A pool robot has one control, its power button. The button passes a thumb's push through a rubber membrane to a 5 N switch, and must not crush that switch if somebody leans on it with 50 N.

Take heights from the top of the rubber sheet round the membrane. The panel above has its underside at 8 mm and its face at 10 mm, with a mouth of 16.6 mm. Below the mouth is a well 18.5 mm wide. In the middle, the membrane has a socket 3 mm wide at its bottom, which lies at −5 mm. Under it come 2.5 mm of rubber, a gap of 0.5 mm and the switch, whose top is at −8 mm. The sheet is flat from 11 mm diameter out to the well's wall, and may be used as a stop.

Travel is 1.5 mm, and the membrane is the only spring. The button must stay in when the robot is turned over, and end flush when fully pressed. Water gets into the well. Full sun. We need 50,000 a year.

Three heights settle this part: where it is held, where it stops and where it pushes.

An 18 mm skirt with a shoulder at 8 mm can't pass the 16.6 mm mouth, so the button stays in. The skirt's foot is 1.5 mm above the rubber sheet and lands there at the end of the travel. At 50 N it presses with at most 0.7 MPa on its ring of some 70 mm², and most of the push bypasses the switch. Roughly 20 N still gets through. The stem goes 1.2 mm past first touch (0.2 + 1.5 − 0.5), the sheet gives some 0.3 mm more, and a switch yields only about 0.25 mm. That squeezes the 2.5 mm of rubber under the stem by half, which takes about 20 N in silicone of 50 Shore A. So the switch must be a type that bears 30 N, and the stack has yet to be tried at 50 N with the real rubber. The 16 mm face stands 1.5 mm proud, so it ends flush.

A central stem, 3.2 mm thick and tapering to 2.9 mm, reaches 5.2 mm down. This is 0.2 mm past the bottom of the membrane's socket, so the rubber always holds the button up without rattle.

It is moulded in ASA for the sun, hollow with walls of 1.4 to 2.3 mm. A small flat on the skirt keeps the gate's scar off the well, and leaves 0.9 mm of wall there.

The model, in CadQuery:

```python
"""Button. Its shoulder keeps it under the panel; its skirt lands on the membrane before the switch is overloaded.
z counts up from the pool floor: the top of the rubber sheet is at z = 147."""

import math

import cadquery as cq

DRAFT = 1
POD_TOP_Z = 145
BOARD_T = 1.6
KEY_AT = (0, 0, 132.4)
SWITCH_H = 5
PANEL_Z = 157
PANEL_WALL = 2
BUTTON_D = 16
BUTTON_Z = 158.5
BUTTON_SKIRT_D, BUTTON_STEM_D, BUTTON_TRAVEL, SWITCH_GAP = 18, 3.2, 1.5, 0.5
MEMBRANE_T = 2
PLUNGER_T = 2.5

PLUNGER_TIP = KEY_AT[2] + BOARD_T + SWITCH_H + SWITCH_GAP
STEM_TIP = PLUNGER_TIP + PLUNGER_T

r, skirt, stem = BUTTON_D / 2, BUTTON_SKIRT_D / 2, BUTTON_STEM_D / 2
shoulder, foot, roof, tip = PANEL_Z - PANEL_WALL, POD_TOP_Z + MEMBRANE_T + BUTTON_TRAVEL, BUTTON_Z - 2.3, STEM_TIP - 0.2

# the crown is an arc centred on the axis
rim, drop = r - 0.1, 1.2
crown_r = (rim**2 + drop**2) / (2 * drop)
crown_mid = (rim / 2, BUTTON_Z - crown_r + (crown_r**2 - (rim / 2) ** 2) ** 0.5)

button = (
    cq.Workplane("XZ")
    .polyline([
        (0, BUTTON_Z), (0, tip), (stem - 0.6, tip), (stem - 0.15, tip + 0.5), (stem, roof), (r - 1.6, roof - 0.4),
        (r - 1.5, shoulder - 1.4), (skirt - 1.5, shoulder - 1.8), (skirt - 1.4, foot), (skirt, foot),
        (skirt - 0.1, shoulder), (r, shoulder), (rim, BUTTON_Z - drop),
    ])
    .threePointArc(crown_mid, (0, BUTTON_Z))
    .close()
    .revolve(360, (0, 0), (0, 1))
)

# a flat keeps the gate's scar off the well
flat_x = skirt - 0.6
flat = (
    cq.Workplane("XZ")
    .polyline([
        (flat_x, shoulder),
        (flat_x + (shoulder - foot) * math.tan(math.radians(DRAFT)), foot),
        (flat_x + 4, foot),
        (flat_x + 4, shoulder),
    ])
    .close()
    .extrude(5, both=True)
)

result = button.cut(flat)
```
